A 500 g fireplace bellows hangs from a 10 mm hook by the end of its lower handle, which is 42 mm wide, 12 mm thick and flat underneath, with a round end. Taking that end as the datum, a closing strap 15 mm wide crosses the underside 38 mm in from it, and the strap's nail, with a 1.4 mm shank, is driven up into the handle there. The hanging part may reach 100 mm beyond the handle and must not get in the way of the hand. It carries about 5 N at rest, and 30,000 products a year need one.

The load is small, so a soft strip is enough and lies flat under the palm. I use 0.8 mm faux leather, die-cut 13 mm wide and doubled back on itself, with both ends under the handle.

The bend stands 47 mm beyond the handle and has an inside radius of 7.6 mm, so a 10 mm hook enters easily.

Two 3 mm holes pass through both layers. One, 38 mm from the handle's end, lets the strap's nail hold the loop as well. The other, 52 mm from the end, takes a tack of its own, so the strip cannot swing round a single nail. The ends run 6.5 mm past that tack.

At a hole, the two layers leave 2 x (13 - 3) x 0.8 = 16 mm², and 5 N gives 0.3 MPa.

The part in OpenSCAD (millimetres):

```openscad
// Loop. x runs toward the handle's round end, which is at x = 273; z runs up from the handle's underside.

$fn = 96;

HIDE = 0.8;
STRAP_X = 235;
STRAP_W = 15;
LOOP_W = 13;
// lapped ends
LOOP_TACK_X = 221;
NAIL_HOLE = 3;
LAP = 6.5;
LAYER = HIDE + 0.04;
LAYERS = [for (n = [0:3]) -HIDE / 2 - n * LAYER];
LOOP_PATH = [
    [LOOP_TACK_X - LAP, LAYERS[0], 0],
    [279, LAYERS[0], 20],
    [329, 28, 8],
    [313, -8.5, 13],
    [STRAP_X + STRAP_W, LAYERS[1], 20],
    [LOOP_TACK_X - LAP, LAYERS[1], 0]
];

function xy(corner) = [corner[0], corner[1]];
function unit(v) = v / norm(v);
function left(v) = unit([-v[1], v[0]]);
function reversed(list) = [for (i = [len(list) - 1:-1:0]) list[i]];

// A line through corners [x, z, radius], open, shifted to its left by side.
function rounded(corners, side) =
    let (last = len(corners) - 1)
    concat(
        [xy(corners[0]) + side * left(xy(corners[1]) - xy(corners[0]))],
        [for (i = [1:last - 1])
            let (
                point = xy(corners[i]),
                radius = corners[i][2],
                back = unit(xy(corners[i - 1]) - point),
                ahead = unit(xy(corners[i + 1]) - point),
                heading = atan2(-back[1], -back[0]),
                turn = atan2(cross(-back, ahead), -(back * ahead)),
                centre = point + unit(back + ahead) * radius / cos(turn / 2),
                steps = ceil($fn * abs(turn) / 360)
            )
            for (n = [0:steps])
                let (a = heading + turn * n / steps)
                centre + (side - sign(turn) * radius) * [-sin(a), cos(a)]],
        [xy(corners[last]) + side * left(xy(corners[last]) - xy(corners[last - 1]))]
    );

module loop() {
    rotate([90, 0, 0])
        linear_extrude(height = LOOP_W, center = true)
            polygon(concat(
                rounded(LOOP_PATH, HIDE / 2),
                reversed(rounded(LOOP_PATH, -HIDE / 2))
            ));
}

module nail_holes() {
    for (x = [LOOP_TACK_X, STRAP_X])
        translate([x, 0, 0])
            cylinder(d = NAIL_HOLE, h = 100, center = true);
}

difference() {
    loop();
    nail_holes();
}
```
